Under each pallet fork a push rod drives a roller arm through one pin, with 27 kN and a swing of 57° at every lift. Taking the middle of the joint as datum, the rod's eye has two lined bushes of 20 mm bore, each 20 mm long and centred 25.5 mm out; the arm's two plates, 10 mm thick with 20 mm bores, are centred 42.5 mm out, and a set screw in each plate presses on the pin's side. The fork's stiffeners stand 50 mm out on either side, so nothing may reach that far, and 400 pins are needed a year.

Bending picks the steel. Each end carries 13.5 kN with 17 mm between bush and plate centres, so 230 Nm; a 20 mm pin has a modulus of 785 mm³ and sees 292 MPa. Mild steel would yield, and S355 would leave little over. I use 42CrMo4.

The pin is turned, hardened and ground to 19.96 mm. That gives 0.04 mm of play in nominal bores, and a hard, smooth surface for the lined bushes.

It is 95 mm long, flush with the outer faces of the arm's plates and 2.5 mm short of the stiffener on each side. Heads or clips would use up that gap, so the ends are plain, with 1 mm chamfers for entry. The set screws hold it, and it needs no groove or cross hole where it bends.

The part in OpenSCAD (millimetres):

```openscad
// Rod pin.

$fn = 96;

PIN_D = 20;
PIN_PLAY = 0.04;
ARM_GAP = 75;
ARM_T = 10;
ARM_W = ARM_GAP + 2 * ARM_T;

d = PIN_D - PIN_PLAY;
length = ARM_W;
lead = 1;

module pin(d, length, lead = 1) {
    rotate_extrude()
        polygon([
            [0, -length / 2],
            [d / 2 - lead, -length / 2],
            [d / 2, lead - length / 2],
            [d / 2, length / 2 - lead],
            [d / 2 - lead, length / 2],
            [0, length / 2]
        ]);
}

pin(d, length, lead);
```
